This block joins a stepper to the moving column of a laser marker's lift. Measure from the lead screw's axis, x right and y back.

The 6 mm screw passes through. The stepper hangs below: 28 square, pilot 22 x 2, four M2.5 threads 3.5 deep on a 23 square. The column stands on top, on its right wall (x 12 to 20.5) and front wall (y -11 to -6). Its left wall runs on down past the block, with its inner face at x -23.5 and its rear face at y 11.5. A 3 mm rod passes at (-16.5, 3.5) and hangs by a 7 mm collar. A fixed tongue, 4.8 wide, reaches in to x 17.4 at y 1.5. Wires with plugs pass at the front left.

Fixed faces lie at y ±14.5 and x 21; nothing may touch them. Thrust is 85 N, 170 at most. We build 2,000 a year.

Many holes from two sides in a small flat piece mean milling, from 6061-T6. The block is 8 thick and 28 deep, like the stepper, so both clear the fixed column by 0.5.

A 22.1 recess centres the stepper's pilot. Its four M2.5 screws come from above with their heads sunk 3, below the column's foot; 5 mm stay under the heads.

Two M2.5 screws, 14.5 apart, go up into the column's right wall. Their holes have 0.4 of play, which could swing the stepper's far side by 31 x 0.4/14.5 = 0.86 mm, into the fixed column. So a lug at the left rear bears on the back of the column's long wall, 42.5 from the screws, and squares the block.

The front left corner is cut away for the plugs. The rod's hole is 4 wide and keeps a full seat for the collar. A round-ended groove, 5.6 wide, clears the tongue.

The part in FreeCAD (millimetres):

```python
"""Nut block. The inner column stands on it, and the stepper hangs under it.

The origin lies on its top face, 7.5 left of the lead screw's axis and 1.5 behind it.
"""

import FreeCAD as App
import Part
from FreeCAD import Vector

GUIDE_Y = -15
SCREW_X = 7.5
SCREW_Y = -16.5
LEAD_IN = 0.5
MOTOR_S = 28
MOTOR_PITCH = 23
MOTOR_PILOT = 22
MOTOR_PILOT_H = 2
PILOT_PLAY = 0.1
NUT_BLOCK_H, NUT_BLOCK_LEFT, SCREW_WAY, WIRE_WAY, WAY_R = 8, -20, 6.6, (-7.5, -2), 2
INNER_W = 56
INNER_D = 25
INNER_IN = (-16, 19.5)
INNER_BACK_T = 2.5
GROOVE_W, GROOVE_D = 5.6, 3.5
NUT_BLOCK_HOLES = [(24.5, y) for y in (-8, 6.5)]
ROD_X = -9
ROD_Y = -13
ROD_WAY = 4
SCREW_D = 2.5
CLEARANCE = {2: 2.2, 2.5: 2.9, 3: 3.4, 4: 4.5, 5: 5.5}
COUNTERBORE = {2.5: 5, 3: 6, 4: 7.5, 5: 9.5}
HEAD_SUNK = {2.5: 3, 3: 3.5, 4: 4.5, 5: 6}
UP = Vector(0, 0, 1)
DOWN = Vector(0, 0, -1)
SIDES = (-1, 1)

MOTOR = Vector(SCREW_X, SCREW_Y - GUIDE_Y, -NUT_BLOCK_H)
COLLAR = Vector(ROD_X, ROD_Y - GUIDE_Y, 0)


def slab(x, y, z):
    """A block between two values on each axis."""
    return Part.makeBox(x[1] - x[0], y[1] - y[0], z[1] - z[0], Vector(x[0], y[0], z[0]))


def pocket(x, y, z, radius):
    """An upright pocket or window with a cutter's corners."""
    box = slab(x, y, z)
    upright = [e for e in box.Edges if abs(e.tangentAt(e.FirstParameter).z) > 0.9]
    return box.makeFillet(radius, upright)


def slot(a, b, width, depth):
    """A slot with round ends about a and b, sunk from their level."""
    along = (b - a).normalize()
    nose = along * (width / 2)
    side = Vector(-along.y, along.x, 0) * (width / 2)
    outline = Part.Wire([
        Part.LineSegment(a - side, b - side).toShape(),
        Part.Arc(b - side, b + nose, b + side).toShape(),
        Part.LineSegment(b + side, a + side).toShape(),
        Part.Arc(a + side, a - nose, a - side).toShape(),
    ])
    return Part.Face(outline).extrude(DOWN * depth)


def bore(d, x, y, z0, z1):
    return Part.makeCylinder(d / 2, z1 - z0, Vector(x, y, z0))


def lead_in(d, mouth, inward, size=LEAD_IN):
    """A chamfer at the mouth of a bore."""
    return Part.makeCone(d / 2 + size, d / 2, size, mouth, inward)


sunk, notch = HEAD_SUNK[SCREW_D], COUNTERBORE[SCREW_D]
through = (-NUT_BLOCK_H, 0)
block = slab((NUT_BLOCK_LEFT, INNER_W / 2), [MOTOR.y + side * MOTOR_S / 2 for side in SIDES], through)

cuts = [
    pocket((-INNER_W, WIRE_WAY[0]), (-INNER_D, WIRE_WAY[1]), through, WAY_R),  # wide enough for the motors' plugs
    pocket((-INNER_W, INNER_IN[0] + WAY_R), (-INNER_D, INNER_D / 2 - INNER_BACK_T), through, WAY_R),  # leaves a lug that squares the block on the back of the column's long wall
    # the groove ends round, clear of the fixed tongue
    slot(Vector(INNER_W / 2 - GROOVE_D, 0, 0), Vector(INNER_W / 2 + GROOVE_D, 0, 0), GROOVE_W, NUT_BLOCK_H),
    bore(SCREW_WAY, MOTOR.x, MOTOR.y, *through),
    bore(MOTOR_PILOT + PILOT_PLAY, MOTOR.x, MOTOR.y, -NUT_BLOCK_H, -NUT_BLOCK_H + MOTOR_PILOT_H + PILOT_PLAY),  # NEMA 11 pilot
    lead_in(MOTOR_PILOT + PILOT_PLAY, MOTOR, UP),
    bore(ROD_WAY, COLLAR.x, COLLAR.y, *through),
    lead_in(ROD_WAY, COLLAR, DOWN),
]

for x_side in SIDES:
    for y_side in SIDES:
        x = MOTOR.x + x_side * MOTOR_PITCH / 2
        y = MOTOR.y + y_side * MOTOR_PITCH / 2
        y_out = MOTOR.y + y_side * (MOTOR_S - MOTOR_PITCH / 2)
        cuts.append(slot(Vector(x, y, 0), Vector(x, y_out, 0), notch, sunk))  # for the heads of the motor's screws
        cuts.append(bore(CLEARANCE[SCREW_D], x, y, *through))

for x, y in NUT_BLOCK_HOLES:
    cuts.append(bore(CLEARANCE[SCREW_D], x, y, *through))
    cuts.append(bore(COUNTERBORE[SCREW_D], x, y, -NUT_BLOCK_H, sunk - NUT_BLOCK_H))

for tool in cuts:
    block = block.cut(tool)

result = block.removeSplitter()
Part.show(result)
```
